- A finger of a gripping hand swings on this link, which joins the hand's frame to the fingertip.
- Datum: the fingertip pin, with x toward the frame pin at x = 54. Both pins are 8 mm and lie along y.
- Frame: a 5.2 mm slot. Two ledges on its floor, parallel to the hand's axis and 5.5 mm either side of the pin, start 8 mm behind the pin; the pocket between them ends 12.5 mm behind the pin. The link must stop on them at 13° and 62° from that axis.
- Fingertip: a 5 mm eye of 9.5 mm radius with a 4 mm thick tooth that reaches 12.2 mm from the pin. The tooth must be stopped when link and fingertip stand at 82°; its flat is then at z = 1.
- Fingertip bolt: M8, head on the +y side, 21.6 mm long, last 10 mm threaded.
- Both joints drag, adjustably: 0.1 N m at the frame, 0.17 N m at the fingertip.
- Stop loads, estimated: 260 N at the frame, 233 N at the tooth.
- 40 a year.

Both joints have to drag and both need a stop, so the ends do most of the work. The fingertip end is a fork 17 mm wide with a 5.2 mm slot. It is free on the 5 mm eye until the bolt draws its cheeks in. A land 3 mm thick crosses the slot's floor from 9.9 mm out, with its underside at z = 1, and the tooth lands there at 82°.

The frame end is a 5 mm tongue. Behind its pin a heel of 12 mm radius swings 0.5 mm clear of the pocket's end. Its two flanks are cut at 13° and 62°, so each lies flat on its ledge. The heel is only 4 mm thick and so doesn't rub in the slot and upset the drag.

A bar 5 mm thick and 9.6 mm high joins the ends. The link is printed in PLA. Its slot and tongue are then skimmed, because layer ridges would make the drag uneven, and the pivots are drilled and the thread chased.

CAD program (build123d, mm):

```python
"""Outer link."""

import functools
import math
from build123d import *

OUTER_LINK = 54
SPREAD_STOPS = (13, 62)  # the link's heel meets the frame's ledges. Opening the hand fully against the wider stop uncurls what the last grip has curled
THREAD, PITCH = 8, 1.25  # M8, ISO form: printed with its piece and then chased clean
CORE = 6.9
NUT_FORM = (7.34, 30)  # pitch diameter and flank angle of every inside thread: M8-6H
BOLT_FORM = (7.48, 33)  # likewise of a bolt as printed, with flanks that don't droop; chasing takes it to M8-6g
PIVOT_HOLE = 8.4  # in every tongue, drilled to size after printing
PILOT_HOLE = 8.2  # steadies a bolt in its fork, ahead of the thread
TONGUE, FORK = 5, 17
FRICTION_GAP = 5.2  # slot and tongue are skimmed, and run free until the bolt draws the cheeks in: 100 N at the frame, 50 N at the fingertip
LEAD_IN = 0.5
BOLT_LENGTH, THREAD_LENGTH = 21.6, 10  # the plain shank reaches through the tongue into the second cheek
PILOT_END = BOLT_LENGTH - THREAD_LENGTH + 1  # under the head: a tapped hole's thread starts clear of the bolt's run-out
KNUCKLE_TURN = 163
EAR_BOSS = 0.5  # here it only lets the bolt's bore run on past the fork
LEDGE_Z = 5.5
EYE_R = 9.5
KNUCKLE_SLOT = 13
LAND_X, LAND_Z, LAND_T = 9.9, 1, 3  # the knuckle stop on the floor of that slot: its lip and its underside, from the pivot, and its thickness
OUTER_H, OUTER_NECK, OUTER_BLEND = 9.6, 15, (14, 21)
OUTER_EYE_R = 8
HEEL_R, HEEL_W = 12, 4  # heel and tooth are thinner than their eyes, so that they don't rub


def polar(a, r, angle):
    return a[0] + r * math.cos(math.radians(angle)), a[1] + r * math.sin(math.radians(angle))


def tan(degrees):
    return math.tan(math.radians(degrees))


def rounded(corners):
    """A face through corners (u, v, radius)."""
    with BuildSketch() as outline:
        with BuildLine():
            Polyline(*[corner[:2] for corner in corners], close=True)
        make_face()
        for u, v, radius in corners:
            if radius:
                fillet(outline.vertices().sort_by_distance((u, v, 0))[0], radius)
    return outline.face()


def both_sides(half):
    """Corners (x, half width, radius) and their mirror image about the x axis."""
    return half + [(x, -y, r) for x, y, r in reversed(half)]


def fork_plan(start, blend, end):
    """Plan of a link that narrows from a fork to a tongue."""
    wide, narrow = (blend[0] + share * (blend[1] - blend[0]) for share in (0.3, 0.7))
    return rounded(both_sides([(start, FORK / 2, 0), (wide, FORK / 2, 3.5), (narrow, TONGUE / 2, 3.5), (end, TONGUE / 2, 0)]))


def pivot_bore(x, z, width, d=PIVOT_HOLE):
    """A hole along y through a wall of that width, with a lead-in at each mouth."""
    r, half = d / 2, width / 2
    with BuildPart() as bore:
        with BuildSketch():
            add(rounded(both_sides([(0, half + 1, 0), (r + LEAD_IN + 1, half + 1, 0), (r, half - LEAD_IN, 0)])))
        revolve(axis=Axis.Y)
    return Pos(x, 0, z) * bore.part


def fork_mouth(x, z, eye, gap, facing=180):
    """The lead-in round the nose of a fork whose cheeks have the radius eye."""
    with BuildPart() as mouth:
        with BuildSketch():
            add(rounded(both_sides([(eye - LEAD_IN - 0.2, gap / 2 - 0.2, 0), (eye + LEAD_IN, gap / 2 + 2 * LEAD_IN, 0)])))
        revolve(axis=Axis.Y, revolution_arc=160)
    return Pos(x, 0, z) * Rot(0, -facing - 80, 0) * mouth.part


@functools.cache
def thread_groove(inside):
    """One turn of the groove of a nut (inside) or a bolt. It starts on +x at z = 0."""
    pitch_d, flank = NUT_FORM if inside else BOLT_FORM
    root, mouth = (THREAD / 2 + 0.04, CORE / 2 - 0.04) if inside else (CORE / 2, THREAD / 2 + 0.04)
    with BuildPart() as groove:
        with BuildSketch(Plane.XZ):
            add(rounded(both_sides([(r, PITCH / 4 + way * abs(r - pitch_d / 2) * tan(flank), 0) for r, way in ((root, -1), (mouth, 1))])))
        sweep(path=Edge.make_helix(PITCH, PITCH, THREAD / 2), is_frenet=True)
    return groove.part


def thread_turns(low, high, phase=0):
    """The places of a groove's turns that start between two heights, a whole number of pitches from phase."""
    return [Pos(0, 0, phase + k * PITCH) for k in range(math.ceil((low - phase) / PITCH), math.floor((high - phase) / PITCH) + 1)]


def seat(frame, pin, y, slot=0):
    """The place of a bolt whose head bears on the face at y of a pivot; slot is the angle at which it came to stand."""
    return frame * Pos(pin[0], y, pin[1]) * Rot(-90 if y > 0 else 90, 0, 0) * Rot(0, 0, slot)


@functools.cache
def bolt_socket(mouth, floor):
    """The room for a bolt between two depths under its head: lead-in, pilot, thread and a pointed floor"""
    r, core, step = PILOT_HOLE / 2, CORE / 2, -PILOT_END
    with BuildPart() as socket:
        with BuildSketch(Plane.XZ):
            add(rounded([(0, 1 - mouth, 0), (r + LEAD_IN + 1, 1 - mouth, 0), (r, -mouth - LEAD_IN, 0), (r, step, 0),
                         (core, step + core - r, 0), (core, -floor, 0), (0, -floor - 0.3 * CORE, 0)]))
        revolve(axis=Axis.Z)
        for turn in thread_turns(3 - floor, step):
            add(turn * thread_groove(True))
    return socket.part


def fork_bore(place):
    """The way of a bolt through a fork: plain in the first cheek, threaded right through the second"""
    return place * bolt_socket(0, FORK + EAR_BOSS + 4 * PITCH)


KNUCKLE_SEAT, FAR_KNUCKLE_SEAT = (seat(Pos(), (0, 0), side * FORK / 2, KNUCKLE_TURN) for side in (1, -1))
bolt = KNUCKLE_SEAT

with BuildPart() as link:
    with BuildSketch(Plane.XZ):
        add(rounded(both_sides([(*polar((0, 0), EYE_R, 70), 0), (OUTER_NECK, OUTER_H / 2, 12), (OUTER_LINK, OUTER_H / 2, 0)])))
        Circle(EYE_R)
        with Locations((OUTER_LINK, 0)):
            Circle(OUTER_EYE_R)
    extrude(amount=FORK, both=True)
    with BuildSketch():
        add(fork_plan(-2 * EYE_R, OUTER_BLEND, OUTER_LINK + EYE_R))
    extrude(amount=2 * EYE_R, both=True, mode=Mode.INTERSECT)
    # The slot; the land on its floor stops the fingertip's tooth
    with BuildSketch(Plane.XZ):
        Rectangle(2 * KNUCKLE_SLOT, 4 * EYE_R)
        with Locations((LAND_X, LAND_Z)):
            Rectangle(KNUCKLE_SLOT, LAND_T, align=Align.MIN, mode=Mode.SUBTRACT)
    extrude(amount=FRICTION_GAP / 2, both=True, mode=Mode.SUBTRACT)
    # The heel: each flank lies flat on a ledge of the frame at one end of the spread
    with BuildSketch(Plane.XZ):
        with Locations((OUTER_LINK, 0)):
            Circle(HEEL_R)
        for spread, side in zip(SPREAD_STOPS, (-1, 1)):
            with Locations(Pos(OUTER_LINK, 0) * Rot(0, 0, spread) * Pos(0, side * (HEEL_R - LEDGE_Z))):
                Rectangle(2 * HEEL_R, 2 * HEEL_R, align=(Align.MIN, Align.CENTER), mode=Mode.INTERSECT)
    extrude(amount=HEEL_W / 2, both=True)
    add(fork_mouth(0, 0, EYE_R, FRICTION_GAP), mode=Mode.SUBTRACT)
    add(pivot_bore(OUTER_LINK, 0, TONGUE), mode=Mode.SUBTRACT)
    add(fork_bore(bolt), mode=Mode.SUBTRACT)

result = link.part
```
